- Holds a vibrating mesh disc on a water tank's spout and seals it there.
- Datum: the spout's axis; z = 0 at its end face, positive outward.
- Spout: 14 mm outside, 3 mm long. The flat rim of its end runs from 5.7 to 6.6 mm radius.
- Disc: 13.8 mm across, 0.7 mm thick, 160 kHz, 1.5 W. Water wets its inner face; mist leaves the middle 5 mm of its outer face.
- Two 0.6 mm leads, soldered to the outer face, leave to one side.
- A fixed stirrup stands across the front at z 2.3 mm and may press lightly on the holder. To the sides 10.7 mm are free from the axis.
- The disc must stay free to vibrate.
- Make 120,000 a year.

A hard clamp would damp the disc, so the holder is soft: one ring of silicone, pressed, that wraps the disc's edge and both faces.

The skirt's bore is 13.6 mm and stretches onto the 14 mm spout. Between spout and disc lies the wet lip, 0.75 mm thick. The stirrup squeezes it by 0.15 mm on the spout's rim, and that makes the seal. The groove for the disc is 0.55 mm high, so it grips the 0.7 mm disc on both faces.

Both lips stop at a radius of 5.5 mm or more, which leaves the mesh and most of the disc free. A notch of 1.8 mm in the dry lip lets the leads out, away from the water.

The front face is drawn at z 2.4 mm, with the wet lip already squeezed. Unsqueezed, wet lip, disc and dry lip stack up to 0.75 + 0.7 + 1.25 = 2.7 mm, so the stirrup at 2.3 mm presses them by 0.4 mm. Shared over 2 mm of silicone, that gives the wet lip its 0.15 mm. The spout is smooth and the skirt's grip on it slight, so it is the stirrup that holds this squeeze and keeps the holder from creeping off. At 16.4 mm across it clears the sides.

CAD program (CadQuery, mm):

```python
"""Atomiser holder. It wraps both faces of the disc. The wet lip seals between disc and spout; the leads leave through a notch in the dry lip.

Here z = 0 is the spout's root. The brief's datum, the spout's end face, lies at z = SPOUT_L, 3 mm further out."""

import cadquery as cq

SPOUT_D = 14
SPOUT_L = 3
ATOMISER_T = 0.7
LIP_SQUEEZE = 0.15
ATOMISER_Z = SPOUT_L + 0.6  # on the holder's wet lip
HOLDER_FACE = ATOMISER_Z + ATOMISER_T + 1.1
LEAD_NOTCH = 1.8

r, face, seat = SPOUT_D / 2, ATOMISER_Z + ATOMISER_T, SPOUT_L - LIP_SQUEEZE
holder = (
    cq.Workplane("XZ")
    .polyline([
        (r + 0.1, 0.3), (r + 1.2, 0.3), (r + 1.2, HOLDER_FACE - 0.4), (r + 0.8, HOLDER_FACE), (5.9, HOLDER_FACE), (5.5, face - LIP_SQUEEZE), (r - 0.15, face - LIP_SQUEEZE),
        (r - 0.15, ATOMISER_Z), (5.5, ATOMISER_Z), (5.5, seat), (r - 0.2, seat), (r - 0.2, 0.8)])
    .close()
    .revolve(360, (0, 0), (0, 1))
    .cut(cq.Workplane("XY", origin=(0, -r, face)).box(LEAD_NOTCH, r, 2, centered=(True, True, False)))
    .cut(cq.Workplane("XY", origin=(0, 0.15 - r, face - LIP_SQUEEZE)).box(LEAD_NOTCH, r / 2, 2, centered=(True, False, False)))
)

result = holder
```
